In a wearable exoskeleton frame, two flat aluminium links turn against each other at each hip and knee. This part keeps their faces apart.

- Gap between the link faces: 1 mm.
- It sits round a fixed journal of 15.9 mm diameter.
- The smaller link has a round end of 42 mm diameter about the same axis. A stop screw's head passes outside a radius of 29 mm.
- The hinge swings through up to 120° at walking pace, dry and indoors, without grease.
- A sideways pull of 100 N on the shin tips the hip's links against each other with 59 N m, which this part must bear on its faces.
- 20 a year.

The washer has to slide dry between two aluminium faces and carry a tipping load. Acetal does both without grease, and doesn't score the links' anodised faces.

The thickness is the gap, 1 mm. The bore is 16.3, which leaves 0.2 all round the 15.9 journal, so the washer never carries radial load. The outside is 40 mm: as wide as the 42 mm link end allows with 1 mm to spare, and 9 mm clear of the stop screw. Width matters, because the 59 N m is borne near the rim. There it comes to about 25 MPa, an estimate that a loaded hinge should confirm.

The stop lies outside, so the ring needs no further holes. It is cut flat from 1 mm sheet by laser, with no tool to make for 20 pieces.

The model, in CadQuery:

```python
"""Plain thrust washer. For hip and knee, whose stops lie outside the hub."""

import cadquery as cq

LINK_GAP = 1
THRUST_BORE = 16.3
HUBS = {"narrow": (15, 6, 40), "wide": (20, 8, 54)}  # the last figure is the thrust washer's diameter; the first two are for stop pins, which only other hinges have

bore = THRUST_BORE
d = HUBS["narrow"][2]

result = cq.Workplane("XY").circle(d / 2).circle(bore / 2).extrude(LINK_GAP)
```
